Each outlet of a grease pump needs one piece that clamps a valve block to the pump element and leads the grease out to the line. Depths are from the sealing ring under this piece's head.

- Ring: 10.2 mm inside, 13.5 mm outside.
- Valve block: from 0.4 to 16.4 mm deep, with a 10.2 mm bore. A 3 mm side port at 8.4 mm leads to a gauge and relief valve, and needs the line's pressure with the block aimed at any angle.
- A spacer sleeve follows, also bored 10.2 mm.
- Element: M10 x 1 thread from 21.9 mm. Another screw's face lies at 32.4 mm and must not be touched. Grease arrives through it.
- Outer end: a G1/8 port for the line's fitting.
- Tightening: 20 N m, to bed three soft-iron rings.
- Grease at up to 276 bar, pulsing; outdoors, -25 to 70 °C.
- 4,000 a year, two per pump.

The grease can run through the clamping bolt itself, so one turned piece serves as fastener, pipe and port.

A 3.5 mm bore runs its full length. A 3 mm cross hole opens from it into a 9 mm waist, 5 to 11 mm below the head. The waist forms a ring of grease in front of the block's port, so the block can be aimed freely.

The shank is 31 mm long. It ends 1.4 mm short of the other screw and has about 9 mm of thread in the element.

At 20 N m the clamp is about 20 / (0.2 × 0.01) = 10 kN. The grease pushes the joint apart with at most 27.6 × 143 = 3.9 kN, so the rings stay closed. The weakest section, the waist at its cross hole, has 46 mm² and sees 10,000 / 46 = 217 MPa. Tempered 42CrMo4 leaves room for tightening twist and pressure pulses.

The 17 mm hexagon is 16 mm high: the port's drilling goes 13 mm deep, which leaves 3 mm under it.

The model, in OpenSCAD:

```openscad
// Hollow bolt.

$fn = 96;
eps = 0.01;

// threads: diameter, pitch, tap drill
M10 = [10, 1, 9];
G18 = [9.73, 0.907, 8.8];
DRILL_ANGLE = 140;
POINT = 0.5 / tan(DRILL_ANGLE / 2);  // length of a drill's point, in diameters
WAY_D = 3;
BLOCK_T = 16;
BOLT_AF = 17;
BOLT_HEAD = 16;
OUTLET_MOUTH = 10.5;
BOLT_L = 31;
BOLT_BORE = 3.5;
WAIST_D = 9;
WAIST_W = 6;
OUTLET_TAP = 10;

BOLT_WAIST = [-(BLOCK_T + WAIST_W) / 2, -(BLOCK_T - WAIST_W) / 2];

// diameters and heights of the shank, which runs eps into the head
BOLT = [
    [M10[0] - 1.5 * M10[1], -BOLT_L],
    [M10[0], 0.75 * M10[1] - BOLT_L],
    [M10[0], BOLT_WAIST[0]],
    [WAIST_D, BOLT_WAIST[0]],
    [WAIST_D, BOLT_WAIST[1]],
    [M10[0], BOLT_WAIST[1]],
    [M10[0], eps]
];

// The half section of a round outline.
module half(outline) {
    polygon([
        [0, outline[0][1]],
        for (p = outline) if (p[0] > 0) [p[0] / 2, p[1]],
        [0, outline[len(outline) - 1][1]]
    ]);
}

// Drills from the origin along -z.
module drill(d, depth, point = POINT) {
    rotate_extrude()
        half([[0, -depth - d * point], [d, -depth], [d, eps]]);
}

// A tapped hole, drilled a pitch and a half deeper.
module tap(thread, depth) {
    drill(thread[2], depth + 1.5 * thread[1]);
    drill(thread[0], depth, 0);
}

module countersink(d, angle) {
    depth = d / 2 / tan(angle / 2);
    translate([0, 0, -depth])
        cylinder(h = depth + eps, r1 = 0, r2 = (depth + eps) * tan(angle / 2));
}

module hexagon(flats, z0, z1) {
    translate([0, 0, z0])
        cylinder(h = z1 - z0, d = flats / cos(30), $fn = 6);
}

// 20 N m beds its three soft iron rings
module bolt() {
    difference() {
        union() {
            rotate_extrude() half(BOLT);
            hexagon(BOLT_AF, 0, BOLT_HEAD);
        }

        // the outlet: G1/8 port to ISO 1179
        translate([0, 0, BOLT_HEAD]) {
            tap(G18, OUTLET_TAP);
            countersink(OUTLET_MOUTH, 90);
        }

        translate([0, 0, -BOLT_L - eps])
            cylinder(h = BOLT_L + BOLT_HEAD + 2 * eps, d = BOLT_BORE);

        translate([0, -WAIST_D / 2, -BLOCK_T / 2])
            rotate([90, 0, 0])
                drill(WAY_D, WAIST_D / 2);
    }
}

bolt();
```
